Please design the pin that joins a loading fork to the carriage pushing it.

The carriage's nose is a folded channel 150 mm wide over its 5 mm side walls, with a hole in each that will be cut to suit. Between them stand the fork's two lugs, 12 mm thick and 110 apart inside. Their upright slots, also cut to suit, let the fork sink 25 mm or rise 8 as it follows a trailer's floor. The pin must stay put while the lugs slide on it.

Normally a fork takes a quarter of the drive's push, but a jammed one can take all 60 kN. The next nose is 430 mm away, and fitters must get the pin out from one side. Dusty, sometimes damp; 24 a year.

A jammed fork sets the size. Each end carries 30 kN, and from mid-wall to mid-lug is 11.5 mm, so a 30 mm pin bends at 30,000 x 11.5 / 2,651 = 130 MPa. C45 carries that with room to spare and stands up to the sliding lugs better than mild steel.

One end has a head 38 mm in diameter and 6 thick, which cannot pass the hole. The other has an M12 thread 32 mm deep for a bolt and a large washer. The shank is 150 mm long, the nose's own width, so the washer closes on the pin's end and does not draw the thin walls together. At 156 mm overall it comes out easily between two noses.

It is turned in C45 with 1 mm chamfers to help it in, then zinc-plated.

CAD program (OpenSCAD, mm):

```openscad
// Root pin.

$fn = 96;

ROOT_PIN_D = 30;
ROOT_PIN_HEAD = [38, 6];  // diameter, height

// The corners of a chamfered blind hole with its drill point, from the mouth to the axis.
function blind(d, mouth, depth, way) = [
    [d / 2 + 0.5, mouth],
    [d / 2, mouth + way * 0.5],
    [d / 2, mouth + way * depth],
    [0, mouth + way * (depth + 0.3 * d)]
];

// A round piece about z, from the [radius, z] corners of its half section.
module turned(profile) {
    rotate_extrude()
        polygon(profile);
}

ROOT_PIN_L = 150;
END_TAP = 12;
END_TAP_DEPTH = 32;

r = ROOT_PIN_D / 2;
head = ROOT_PIN_HEAD[0];
high = ROOT_PIN_HEAD[1];

turned(concat(
    [
        [0, -high],
        [head / 2 - 1, -high],
        [head / 2, 1 - high],
        [head / 2, 0],
        [r, 0],
        [r, ROOT_PIN_L - 1],
        [r - 1, ROOT_PIN_L]
    ],
    blind(END_TAP, ROOT_PIN_L, END_TAP_DEPTH, -1)
));
```
